The lower board of a desktop robot carries drives, cell and electronics. Datum: board centre, nose toward −y; mm; rows along x.
- Wheels: 34 across, x ±31.5 to ±38.5, axle at y 8, 5 below the board
- 2 mm screws: posts (±16.7, −27.8), (0, 27.5); motors (±14, −1.5), (±14, 17.5); caster (±8.25, −34.5)
- Pegs: 1.4 at (±25.6, 1.05), (±25.6, 14.95); 2.0 at (±20, −16.3)
- Cell tails, 1.2 wide: (±26.85, −16.3)
- 0.5 leads: x ±13.7 at y −38.35, −35.85, −34.15, −31.65; three at 1.8 about (−24.3, −29); (23.3, −3), (27.3, −3); four at 2 about (0, 37); two at 2 about (±4.4, −3.5)
- USB, mouth on rim 66° from +x: 0.5 legs ±3.6 aside, 2 and 4.8 in
- 0.64 pins: nine at 2.5 about (0, 22)
- Switch: three 1.1 tags, 4.7 apart, square to radius 37 at 115°
- Front posts: 68 N down, 40 N up; 10,000 yearly

The board has to be circuit and chassis at once, so it is 1.6 mm FR4, etched, drilled and routed. A width of 85 mm takes in the wheels' outer faces at x = 38.5.

The wheels rise through the board, so each side has a notch. Its inner edge at x = 30.3 leaves 1.2 mm to the tyre. At board height the tyre ends at y = 24.25, and the notch at 26. The notch corners are rounded, the front tips by 3 mm.

On the front posts, 68 N down and 40 N up give a twist of 108 × 16.7 = 1,800 N·mm. Over the 60.6 mm between the notches that is 1,800 / 51.7 = 35 MPa, low for FR4.

Screws get 2.2 mm holes. The 1.4 mm pegs get 1.5, since they set the motors' places. Leads of 0.5 get 0.8 mm holes, and 0.64 pins get 1.0. Four 3.2 mm holes are spare.

The model, in CadQuery:

```python
"""Lower deck."""

import math
import cadquery as cq

DECK_D, BOARD_T = 85, 1.6
WHEEL_D = 34
AXLE_Y, AXLE_Z = 8, WHEEL_D / 2
MOTOR_H = 10
POST_L = 30
LOWER_Z = AXLE_Z + MOTOR_H / 2
LOWER_TOP = LOWER_Z + BOARD_T
UPPER_Z = LOWER_TOP + POST_L
NOTCH_X, NOTCH_FRONT, NOTCH_REAR = 30.3, -12.4, 26
NOSE_TIP_R, TAIL_TIP_R, NOTCH_R = 3, 1, 0.6
M2_CLEAR = 2.2
SPARE_D = 3.2
LEAD_HOLE = 0.8
PIN_HOLE = 1


def both(x, y):
    return [(x, y), (-x, y)]


def row(count, pitch):
    return [(k - (count - 1) / 2) * pitch for k in range(count)]


def polar(r, angle):
    return r * math.cos(math.radians(angle)), r * math.sin(math.radians(angle))


def spots(place, points):
    """Where points of a part's own xy plane lie once it is placed."""
    return [(place * cq.Location((x, y, 0))).toTuple()[0][:2] for x, y in points]


POSTS = [*both(16.7, -27.8), (0, 27.5)]
SPARE_HOLES = [*both(33.8, -17.8), *both(17.8, 22.3)]
SADDLE_SCREW_X = 14
SADDLE_SCREW_Y = 9.5
SADDLE_PEG_X = 25.6
SADDLE_PEG_Y = 6.95
SADDLE_PEG_HOLE = 1.5
SADDLE_SCREWS = [p for d in (-SADDLE_SCREW_Y, SADDLE_SCREW_Y) for p in both(SADDLE_SCREW_X, AXLE_Y + d)]
SADDLE_PEGS = [p for d in (-SADDLE_PEG_Y, SADDLE_PEG_Y) for p in both(SADDLE_PEG_X, AXLE_Y + d)]
CASTER_Y = -34.5
CASTER_SCREW_X = 8.25
CASTER_SCREWS = both(CASTER_SCREW_X, CASTER_Y)
HOLDER_Y = -16.3
HOLDER_L = 57
HOLDER_END = 1.5
HOLDER_PEG_X = 20
HOLDER_PEG_HOLE = 2.2
CONTACT_T = 0.3
CONTACT_HOLE = 1.6
CONTACT_X = HOLDER_L / 2 - HOLDER_END - CONTACT_T
CONTACT_PINS = both(CONTACT_X + CONTACT_T / 2, HOLDER_Y)
SENSOR_EYES = 4.2
SENSOR_PINS = [(eye + d, 0) for eye in row(2, SENSOR_EYES) for d in row(2, 2.5)]
LINE_X, LINE_Y = 13.7, -35
RECEIVER_AT = (-24.3, -29)
RECEIVER_PINS = [(x, 0) for x in row(3, 1.8)]
BUZZER_AT = (25.3, -3)
BUZZER_PINS = both(2, 0)
SWITCH_R = 37
SWITCH_ANGLE = 115
SWITCH_PINS, SWITCH_HOLE = [(x, 0) for x in row(3, 4.7)], 1.4
USB_ANGLE = 66
USB_LEGS = [*both(3.6, -2), *both(3.6, -4.8)]
CABLE_HEADER, CABLE_Y = (9, 2.5, 24.9, 5.7, 7), 22  # JST XH
MOTOR_HEADER, MOTOR_HEADER_X, MOTOR_HEADER_Y = (2, 2, 5.9, 4.5, 6), 4.4, -3.5  # JST PH
PORT_HEADER, PORT_Y = (4, 2, 9.9, 4.5, 6), 37  # JST PH
OVER = cq.Location((0, 0, 0), (0, 1, 0), 180)


def header_pins(header):
    return [(x, 0) for x in row(*header[:2])]


LINE_SENSORS = [cq.Location((x, y, LOWER_Z), (0, 0, 1), 90) * OVER for x, y in both(LINE_X, LINE_Y)]
RECEIVER = cq.Location((*RECEIVER_AT, LOWER_TOP))
BUZZER = cq.Location((*BUZZER_AT, LOWER_TOP))
SWITCH = cq.Location((*polar(SWITCH_R, SWITCH_ANGLE), LOWER_TOP), (0, 0, 1), SWITCH_ANGLE + 90)
USB = cq.Location((*polar(DECK_D / 2, USB_ANGLE), LOWER_TOP), (0, 0, 1), USB_ANGLE - 90)
CABLE_HEADERS = [cq.Location((0, CABLE_Y, LOWER_TOP)), cq.Location((0, CABLE_Y, UPPER_Z)) * OVER]
MOTOR_HEADERS = [cq.Location((x, y, LOWER_Z)) * OVER for x, y in both(MOTOR_HEADER_X, MOTOR_HEADER_Y)]
PORT = cq.Location((0, PORT_Y, LOWER_Z)) * OVER
LOWER_LEAD_HOLES = [
    (LEAD_HOLE, [p for place in LINE_SENSORS for p in spots(place, SENSOR_PINS)]),
    (LEAD_HOLE, spots(RECEIVER, RECEIVER_PINS) + spots(BUZZER, BUZZER_PINS) + spots(PORT, header_pins(PORT_HEADER)) + spots(USB, USB_LEGS)),
    (LEAD_HOLE, [p for place in MOTOR_HEADERS for p in spots(place, header_pins(MOTOR_HEADER))]),
    (PIN_HOLE, spots(CABLE_HEADERS[0], header_pins(CABLE_HEADER))),
    (SWITCH_HOLE, spots(SWITCH, SWITCH_PINS)),
    (CONTACT_HOLE, CONTACT_PINS)]
LOWER_SCREW_HOLES = POSTS + SADDLE_SCREWS + CASTER_SCREWS
LOWER_PEG_HOLES = [(HOLDER_PEG_HOLE, both(HOLDER_PEG_X, HOLDER_Y)), (SADDLE_PEG_HOLE, SADDLE_PEGS)]


def lower_blank():
    notches = (
        cq.Workplane("XY")
        .pushPoints(both(NOTCH_X + DECK_D / 4, (NOTCH_FRONT + NOTCH_REAR) / 2))
        .rect(DECK_D / 2, NOTCH_REAR - NOTCH_FRONT)
        .extrude(BOARD_T)
    )  # wheel notches
    return (
        cq.Workplane("XY")
        .circle(DECK_D / 2)
        .extrude(BOARD_T)
        .cut(notches)
        .edges("|Z")
        .filter(lambda e: abs(abs(e.Center().x) - NOTCH_X) < 0.01)
        .fillet(NOTCH_R)
        .edges("|Z")
        .filter(lambda e: abs(e.Center().x) > NOTCH_X + 1 and e.Center().y < 0)
        .fillet(NOSE_TIP_R)
        .edges("|Z")
        .filter(lambda e: abs(e.Center().x) > NOTCH_X + 1 and e.Center().y > 0)
        .fillet(TAIL_TIP_R)
    )


holes = [(M2_CLEAR, LOWER_SCREW_HOLES), *LOWER_PEG_HOLES, (SPARE_D, SPARE_HOLES), *LOWER_LEAD_HOLES]

bare = lower_blank()
for d, places in holes:
    bare = bare.cut(cq.Workplane("XY").pushPoints(places).circle(d / 2).extrude(BOARD_T))

result = bare
```
